- Carries a rod antenna on the right side arm of a drone, behind the arm's tube.
- Datum: the tube's axis, x outward along it, y forward, z up.
- Tube: 30 mm outside, smooth. The clamp can be slid on from the tube's outer end.
- Antenna: 18 mm across, 146 long, 24 g. It must point outward and 50° below the tube.
- It screws onto a panel socket with a 6.35 mm thread and a 9 mm hexagon, 2 mm thick, behind the panel. The socket must not turn when the antenna is tightened.
- The 2.5 mm coax leaves the tube's rear side 49 mm inboard and enters the socket from behind.
- When the arm folds down, a 25 mm leg tube lying in the arm's own plane comes beside the antenna.
- Load: 0.7 N from the antenna in a 3 g landing, and knocks in packing.
- Sun and rain. 100 a year.

The folded leg decides where the antenna sits. Leg and antenna need 12.5 + 9 mm between their axes. I put the socket 26 mm behind the tube's axis, which leaves 4.5 mm.

The clamp is one PA12 print: a ring 17 mm wide and 36 outside on the tube, with a cup for the socket on its rear side. Printing allows the cup's odd angle without any fixture.

- The panel under the socket is 2 mm thick with a 6.5 mm hole. Behind it a 9.4 mm hexagonal pocket keeps the socket from turning.
- The cup is 18 × 23 mm and 11 deep, so that a knock on the long antenna goes into a box and not into a thin plate.
- The cup's pocket opens upward and has no drain. Left empty, it holds rain up to 9 × sin 50° = 6.9 mm deep round the back of the socket, and the water creeps into the coax. So the 7 mm of pocket behind the socket's hexagon is filled to the rim with neutral-cure silicone sealant, once the socket is tightened and its coax is in place. This takes about half a millilitre, which needs about a week to cure through. To change the socket, the sealant has to be cut out.
- In front, a 1.6 mm slit parts the ring. One 2.9 mm thread-forming screw closes it, through a clear hole in the upper jaw into a pilot hole in the lower.

The part in build123d (millimetres):

```python
"""Right antenna clamp."""

from functools import cache
from build123d import *

CLEAR = {2.2: 2.6, 2.5: 2.9, 2.9: 3.4, 3: 3.4, 4: 4.5}  # clearance hole for each screw
PILOT = {2.2: 1.7, 2.9: 2.3}  # for thread-forming screws in PA12
TUBE_D = 30
SOCKET_D = 36
SMA_HOLE = 6.5
SMA_WALL = 2
PADDLE_X = 154
PADDLE_CLAMP_W = 17
PADDLE_SOCKET = (6, -26, -2)
PADDLE_DIP = 50
PADDLE_BOSS = (18, 23, 11)  # a cup round the socket takes the antenna's moment
BASE = (Align.CENTER, Align.CENTER, Align.MIN)
DOWN = (0, 0, -1)
RIGHT = (1, 0, 0)
CUT = Mode.SUBTRACT


def facing(at, way):
    return Plane(origin=at, z_dir=way).location


def rod(d, at, way, length, mode=Mode.ADD):
    with Locations(facing(at, way)):
        Cylinder(d / 2, length, align=BASE, mode=mode)


def bore(d, at, way, depth, lead_in=0.0):
    rod(d, at, way, depth, CUT)
    if lead_in:
        with Locations(facing(at, way)):
            Cone(d / 2 + lead_in, d / 2, lead_in, align=BASE, mode=CUT)


def slab(xs, ys, zs, mode=Mode.ADD):
    with Locations((sum(xs) / 2, sum(ys) / 2, sum(zs) / 2)):
        Box(*(abs(b - a) for a, b in (xs, ys, zs)), mode=mode)


def both(width):
    return -width / 2, width / 2


def rounded(plane, width, height, radius, at=(0, 0)):
    with BuildSketch(plane) as sketch:
        with Locations(at):
            RectangleRounded(width, height, radius)
    return sketch.sketch


def point(frame, x=0, y=0, z=0):
    return list((frame * Pos(x, y, z)).position)


def way(frame, x=0, y=0, z=1):
    return list(((frame * Pos(x, y, z)).position - frame.position).normalized())


def paddle_socket(s):
    """In the frame of a side arm, behind its tube."""
    x, y, z = PADDLE_SOCKET
    return Pos(PADDLE_X + x, s * y, z) * Rot(0, 90 + PADDLE_DIP, 0)


PADDLE_CLAMP_SCREW = (0, 21, 5)  # x along the tube, y, height of the head's seat


@cache
def make_right_antenna_clamp():
    socket = Pos(-PADDLE_X, 0, 0) * paddle_socket(1)
    with BuildPart() as part:
        rod(SOCKET_D, (-PADDLE_CLAMP_W / 2, 0, 0), RIGHT, PADDLE_CLAMP_W)
        slab(both(10), (10, 25), (-9, PADDLE_CLAMP_SCREW[2]))
        extrude(rounded(Plane(socket * Pos(0, 0, SMA_WALL)), *PADDLE_BOSS[:2], 5, (0, 3)), -PADDLE_BOSS[2])
        with BuildSketch(Plane(socket)):
            RegularPolygon(9.4 / 2, 6, major_radius=False)  # keeps the socket from turning; filled with sealant behind it, against rain
        extrude(amount=-PADDLE_BOSS[2], mode=CUT)
        bore(TUBE_D + 0.2, (-20, 0, 0), RIGHT, 40)
        slab(both(20), (10, 30), both(1.6), CUT)
        bore(SMA_HOLE, point(socket), way(socket), SMA_WALL)
        bore(CLEAR[2.9], PADDLE_CLAMP_SCREW, DOWN, 5)
        bore(PILOT[2.9], PADDLE_CLAMP_SCREW, DOWN, 14)
    return part.part


result = make_right_antenna_clamp()
```
